Two fixed mast uprights need a cross member near their tops. Datum: the truck's centreline (x) and the uprights' front faces (depth forward of them), in mm.

1. The uprights' front faces run from x 336 to 380 on each side. End plates stand with their inner faces at x ±372.
2. All of it must lie in front, since a carriage travels behind.
3. Moving uprights, x 287 to 331, run with their faces in the datum plane. On assembly a bar between them, 9.5 proud of it, passes too.
4. Through it pass two 55 mm cylinders at x ±308, depth 40; chains 26 wide at x ±244 and one 38 wide at x 120, all within depth 18 to 38; cables at x 20 and 195, depth 65.
5. A wire encoder sits on top, with M6 screws at x -147 and -73, depth 60.
6. Off-centre loads press the mast sideways with 3.1 kN.
7. Depth available: 110. There an upright plate, 7.9 thick and 140 high, runs across the front, and is welded to the cross member's front edge.
8. 200 a year.

Lying flat, a plate is stiff in its own plane and can let cylinders, chains and cables through as cut-outs. It is 12.7 mm S355, laser cut, 744 mm long and 110 mm deep, welded to the uprights' front faces, the end plates and the upright plate in front. When the mast sways sideways, the tie bends over its 12.7 mm and alone would resist little; there the upright plate stiffens it.

The rear edge is stepped. It touches only the fixed uprights, stands 3 mm clear of the moving ones and 12 mm back in the middle, where the bar passes with 2.5 mm to spare.

The cylinder holes are 55.6 mm, so the tie also steadies the cylinders. Chains get open notches 46 mm wide that reach 44 mm forward of the datum, because a chain can then be laid in from behind. Cable holes are 36 mm for grommets, and the encoder's two holes are tapped M6. A strip of 9 mm is left behind each cylinder, and 6 mm at the step beside it, the narrowest place.

The model, in CadQuery:

```python
"""Top tie. Its underside is z = 0; the uprights' front faces are y = -40, and depth runs from there toward -y."""

import cadquery as cq

T8 = 7.94
T13 = 12.7
CHANNEL_H = 44.45
MAST_X = 380
INNER_X = 331
MAST_FRONT = -40
INNER_FOOT_X = INNER_X - CHANNEL_H
RAM_X = 308
RAM_Y = -80
BARREL_D = 55
CHAIN_X = 244
CHAIN_H = 18
LOOM_X = 120
SHEAVE_Y = -15
SHEAVE_D = 88
SHEAVE_X = (-CHAIN_X, LOOM_X, CHAIN_X)
CHAIN_FRONT = SHEAVE_Y - (SHEAVE_D + CHAIN_H) / 2
TIE_Y = -150
TIE_WAY_Y = -105
REEL = (-110, -100)
REEL_PITCH = 74
TIE_WAY_D = 36


def mirrored(points):
    """A right half, and its left half after it."""
    return points + [(-x, y) for x, y in points[::-1]]


BOX_WAYS = [(20, 1778), (195, 1778)]

slot_y0, slot_y1 = CHAIN_FRONT - 16, MAST_FRONT + 5
sheave_slots = (
    cq.Workplane("XY")
    .pushPoints([(x, (slot_y0 + slot_y1) / 2) for x in SHEAVE_X])
    .rect(46, slot_y1 - slot_y0)
    .extrude(T13)
    .edges("|Z")
    .fillet(5)
)

result = (
    cq.Workplane("XY")
    .polyline(mirrored([(MAST_X - T8, TIE_Y), (MAST_X - T8, MAST_FRONT), (INNER_X + 6, MAST_FRONT), (INNER_X + 3, MAST_FRONT - 3),
                        (INNER_FOOT_X + 11, MAST_FRONT - 3), (INNER_FOOT_X + 2, MAST_FRONT - 12)]))  # the bar between the moving uprights passes it
    .close()
    .extrude(T13)
    .pushPoints([(-RAM_X, RAM_Y), (RAM_X, RAM_Y)])
    .circle((BARREL_D + 0.6) / 2)
    .cutThruAll()
    .cut(sheave_slots)
    .pushPoints([(REEL[0] + s * REEL_PITCH / 2, REEL[1]) for s in (-1, 1)])
    .circle(6 / 2)
    .cutThruAll()
    .pushPoints([(x, TIE_WAY_Y) for x, _ in BOX_WAYS])
    .circle(TIE_WAY_D / 2)
    .cutThruAll()
)
```
